An aeroplane's tail cone closes round the end of its carbon boom and carries two tail panels in a V. This is the left half; it meets the right one on the centre plane.

Datum: x aft from the cone's front end, z from the boom's axis, in mm.

- Boom socket: 26 diameter, 78 long, with side flanges 36 wide and 4 thick at x 34 to 76. An upright screw at x = 57 is reached from above; its bosses, 10 across, end 16 above and below the axis.
- Wooden yoke: 6 thick at x = 150.5, half width 21, z −16 to 13.
- Tail panel: 40 degrees above level, root chord 199, trailing edge at x = 252. Its root frame is 14 deep; the seam lies 36 out from the line z = −5 at the trailing edge and 57 at the leading edge.
- Sleeve, 8 across, square to that seam, 96 ahead of the trailing edge, reaching to the yoke; a servo lead beside it.
- Right half's pegs: 6 across and 4 high, at x 73, 170 and 244, with z −20, −14 and 1 in that order.
- Panel lift: 9 N, 150 outside the seam.
- 2,000 a year; mass here costs balance.

Mass this far aft upsets the balance, so the half is moulded in foam and hollowed on either side of the yoke. The panel's 9 N × 0.15 m = 1.35 N m goes through sleeve and yoke. Only foam joins these to the boom's socket, so it carries the lift of both panels, 2 × 9 N × cos 40° = 13.8 N, and their twist when they pull opposite ways.

The cone is 274 mm long. A shoulder grows out of it at 40 degrees and flares into the panel's root section, with a flat face for the root frame. On the centre plane lie half the socket's bed with its flange slots, a 16 mm way for the leads behind it, and the groove for the yoke. A 6.4 mm hole on top admits the key for the screw.

The sleeve's hole, 8.1 mm, and a 12 mm hole for the lead run across the mould's draw, so they are drilled in a jig afterwards. Three tapered holes take the pegs of the right half.

The model, in CadQuery:

```python
"""Left cone shell, in the aeroplane's axes: the cone's front end lies at x = 1026, the boom's axis at z = 115, and left is -y."""

import math
import cadquery as cq

FOAM_DRAFT = 2
CROWN_FALL = 0.025  # the hull falls away from its centre seam, for draft
WALL = 1.6
GLUE = 0.1  # bond line
CONE_START, LENGTH = 1026, 1300
CONE_ROWS = [
    (CONE_START, 132, 98, 6, 14, 130, 17, 1, 120, 113, 17),
    (1045, 133, 91, 7, 15, 131, 19, 1, 121, 113, 18),
    (1075, 136, 88, 9, 18, 134, 24, 1, 125, 115, 22),
    (1120, 136, 89, 10, 20, 134, 26, 1, 126, 116, 23),
    (1180, 134, 93, 9, 19, 132, 24, 1, 125, 117, 21),
    (1240, 132, 99, 8, 15, 131, 20, 1, 125, 119, 17),
    (1280, 130, 105, 6, 11, 129, 15, 1, 124, 119, 13),
    (1294, 126, 109, 4, 7, 125, 10, 1, 122, 119, 9),
    (LENGTH, 121, 114, 2, 3, 120, 5, 1, 119, 117, 4),
]
CONE_ROOMS = [(1108, 1172, 102, 124, 11), (1188, 1258, 107, 125, 10)]  # x from, to, z from, to, half width
KEY_D = 6
KEY_HEIGHT = 4
CONE_KEYS = [(1099, 95), (1196, 101), (1270, 116)]
BOOM_Z = 115
BOOM_BORE = 20
SOCKET_D = 26
SOCKET_LENGTH = 78
SOCKET_WING = (34, 76, 18, 2)  # the socket's flanges, which are glued into the foam: from, to, half width, half thickness
CROSS_SCREW = 57
CROSS_BOSS = (9.6, 16)
ACCESS_D = 6.4
EDGE = 3  # thickness of all trailing edges
TAIL_X, TAIL_Z, TAIL_OUT, TAIL_DIHEDRAL, TAIL_SWEEP = 1278, 110, 36, 40, 6
TAIL_CHORD, TAIL_SLOPE = 199, 0.075
TAIL_SLEEVE = 34
YOKE_X, YOKE = 1176.5, [(10, 99), (16, 104), (17, 112), (21, 118), (21, 127), (10, 128)]  # half outline: y, z
SHOULDER_FLARE = [(14, 0, 0), (20, 3, 1), (28, 11, 3), (40, 30, 6), (52, 40, 5)]  # depth under the seam, growth forward, growth in thickness
RIB = 6
LATCH_DEPTH = 6
LATCH_PLAY = 0.2
SOCKET_DEPTH = WALL + LATCH_DEPTH + 2 * LATCH_PLAY + RIB
TAIL_TUBE_X, TAIL_TUBE_D = -96, 8
TAIL_PORT_X = -112


def between(rows, count):
    """Rows at even steps, on curves that pass through the given ones and never overshoot them."""
    steps = [math.hypot(b[0] - a[0], max(abs(v - u) for u, v in zip(a[1:], b[1:]))) for a, b in zip(rows, rows[1:])]
    rates = [[(v - u) / h for u, v in zip(a, b)] for a, b, h in zip(rows, rows[1:], steps)]
    slopes = [rates[0], *([2 * p * q / (p + q) if p * q > 0 else 0 for p, q in zip(a, b)] for a, b in zip(rates, rates[1:])), rates[-1]]
    out = []
    for i in range(count):
        s, k = i * sum(steps) / (count - 1), 0
        while k < len(steps) - 1 and s > steps[k]:
            s, k = s - steps[k], k + 1
        t, h = s / steps[k], steps[k]
        out.append([(1 + 2 * t) * (1 - t) ** 2 * a + t * (1 - t) ** 2 * h * p + t * t * (3 - 2 * t) * b + t * t * (t - 1) * h * q
                    for a, b, p, q in zip(rows[k], rows[k + 1], slopes[k], slopes[k + 1])])
    return out


def curve(poles):
    """The even cubic B-spline with these poles, drawn through its points at the knots."""
    spans = len(poles) - 3
    params = [k / spans for k in range(spans + 1)]
    knots = [0] * 3 + params + [1] * 3
    points = []
    for k, t in enumerate(params):
        first = min(k, spans - 1)
        near = list(poles[first:first + 4])
        for r in (1, 2, 3):
            for j in range(3, r - 1, -1):
                low, high = knots[first + j], knots[first + j + 4 - r]
                share = (t - low) / (high - low)
                near[j] = near[j - 1] * (1 - share) + near[j] * share
        points.append(near[3])
    tangents = [(poles[1] - poles[0]) * (3.0 * spans), (poles[-1] - poles[-2]) * (3.0 * spans)]
    return cq.Edge.makeSpline(points, tangents=tangents, parameters=params, scale=False)


def hull_poles(top, bottom, crown, blend_y, blend_z, edge, lip, over, under, side):
    """The control polygon (y, z) of a half section, from the belly up."""
    deep = under - bottom
    return [(0, bottom), (0.4 * side, bottom + 0.4 * CROWN_FALL * side), (0.82 * side, bottom + 0.05 * deep), (0.97 * side, bottom + 0.3 * deep),
            (side, under - 0.3 * deep), (side + 0.2 * (edge - lip - side), under - 0.04 * deep), (edge - lip, under), (edge, (over + under) / 2),
            (edge - lip, over), (blend_y, blend_z), (crown, top - 1.5 * CROWN_FALL * crown), (crown / 2, top - CROWN_FALL * crown / 2), (0, top)]


def hull(rows, count, past=0.5):
    """The right half of a body, which runs a little past the centre plane."""
    sections = []
    for x, *row in between(rows, count):
        poles = [cq.Vector(x, y or -past, z) for y, z in hull_poles(*row)]
        sections.append(cq.Wire.assembleEdges([curve(poles), cq.Edge.makeLine(poles[-1], poles[0])]))
    return cq.Solid.makeLoft(sections)


def tail_half_thickness(x):
    return EDGE / 2 - TAIL_SLOPE * x


def tail_foil(le=-TAIL_CHORD, te=0, share=1):
    chord = te - le
    crest = tail_half_thickness(le + 0.44 * chord)
    top = [(le, 0), (le, 0.35 * crest), (le + 0.08 * chord, 0.85 * crest), (le + 0.27 * chord, 1.05 * crest), (le + 0.44 * chord, crest),
           (le + 0.54 * chord, tail_half_thickness(le + 0.54 * chord)), (te, tail_half_thickness(te))]
    return [(x, z * share) for x, z in top[::-1]] + [(x, -z * share) for x, z in top[1:]], len(top) - 1


def foil_section(foil, y):
    """An aerofoil's outline at y."""
    poles, nose = foil
    poles = [cq.Vector(x, y, z) for x, z in poles]
    return cq.Wire.assembleEdges([
        cq.Edge.makeLine(poles[0], poles[1]), curve(poles[1:nose + 1]), curve(poles[nose:-1]),
        cq.Edge.makeLine(poles[-2], poles[-1]), cq.Edge.makeLine(poles[-1], poles[0])])


TAIL = (cq.Location((TAIL_X, 0, TAIL_Z)) * cq.Location((0, 0, 0), (1, 0, 0), TAIL_DIHEDRAL)
        * cq.Location((0, TAIL_OUT, 0)) * cq.Location((0, 0, 0), (0, 0, 1), -TAIL_SWEEP))


def peg_holes(keys):
    """The holes for the pegs, as they would lie in a right shell."""
    return (
        cq.Workplane("ZX")
        .pushPoints([(z, x) for x, z in keys])
        .circle(KEY_D / 2 + GLUE)
        .extrude(KEY_HEIGHT + 5 * GLUE, taper=5)
    )


def socket_seat(way):
    """The bed of a boom socket, with a way of this diameter behind it, and the access hole of its cross screw."""
    start, end, half, thick = SOCKET_WING
    flat = cq.Workplane("XY", origin=(CONE_START + (start + end) / 2, 0, BOOM_Z))
    screw = cq.Workplane("XY", origin=(CONE_START + CROSS_SCREW, 0, BOOM_Z))
    return (
        cq.Workplane("YZ", origin=(CONE_START - 1, 0, BOOM_Z))
        .circle(SOCKET_D / 2 + GLUE)
        .extrude(SOCKET_LENGTH + 1 + GLUE)
        .union(cq.Workplane("YZ", origin=(CONE_START, 0, BOOM_Z)).circle(way / 2).extrude(SOCKET_LENGTH + 16))
        .union(flat.rect(end - start + 2 * GLUE, 2 * (half + GLUE)).extrude(thick + GLUE, both=True))
        .union(screw.circle((CROSS_BOSS[0] + 1) / 2).extrude(CROSS_BOSS[1] + 2, both=True))
        .union(screw.circle(ACCESS_D / 2).extrude(60))
    )


def tail_drillings():
    """The holes drilled into a shoulder of the tail cone: mouth, diameter and depth."""
    return [(TAIL * cq.Location((TAIL_TUBE_X, -SOCKET_DEPTH, 0)), TAIL_TUBE_D + GLUE, TAIL_SLEEVE + WALL - SOCKET_DEPTH + 1),
            (TAIL * cq.Location((TAIL_PORT_X, -SOCKET_DEPTH, 0)), 12, 24)]


def cone_skin():
    shoulder = cq.Solid.makeLoft(
        [foil_section(tail_foil(-TAIL_CHORD - ahead, -grow, 1 + grow / 9), 1 - depth) for depth, ahead, grow in SHOULDER_FLARE])
    seam = cq.Workplane(cq.Plane(TAIL * cq.Location((-250, -SOCKET_DEPTH, -40))))
    return (
        cq.Workplane(obj=hull(CONE_ROWS, 20))
        .union(cq.Workplane(obj=shoulder.moved(TAIL)))
        .intersect(cq.Workplane("XY").box(LENGTH + 10, 100, 200, centered=False))
        .cut(seam.box(300, 30, 80, centered=False))
    )


def cone_half():
    cone = cone_skin()
    for x0, x1, z0, z1, half_width in CONE_ROOMS:
        room = cq.Sketch().rect(z1 - z0, x1 - x0).vertices().fillet(6)
        cone = cone.cut(
            cq.Workplane("ZX", origin=((x0 + x1) / 2, -1, (z0 + z1) / 2))
            .placeSketch(room)
            .extrude(half_width + 1, taper=FOAM_DRAFT)
        )
    cone = cone.cut(socket_seat(BOOM_BORE - 4))
    cone = cone.cut(
        cq.Workplane("YZ", origin=(YOKE_X - GLUE, 0, 0))
        .polyline(YOKE + [(-y, z) for y, z in YOKE[::-1]])
        .close()
        .offset2D(GLUE, "intersection")
        .extrude(RIB + 2 * GLUE)
    )
    for mouth, d, depth in tail_drillings():
        point = d / 2 / math.tan(math.radians(59))
        cone = cone.cut(
            cq.Workplane(cq.Plane(mouth))  # with the drill's point
            .polyline([(0, 0), (0, -depth - point), (d / 2, -depth), (d / 2, 0)])
            .close()
            .revolve(360, (0, 0, 0), (0, 1, 0))
        )
    return cone


half = cone_half()
keys = CONE_KEYS

result = half.cut(peg_holes(keys)).mirror("XZ")
```
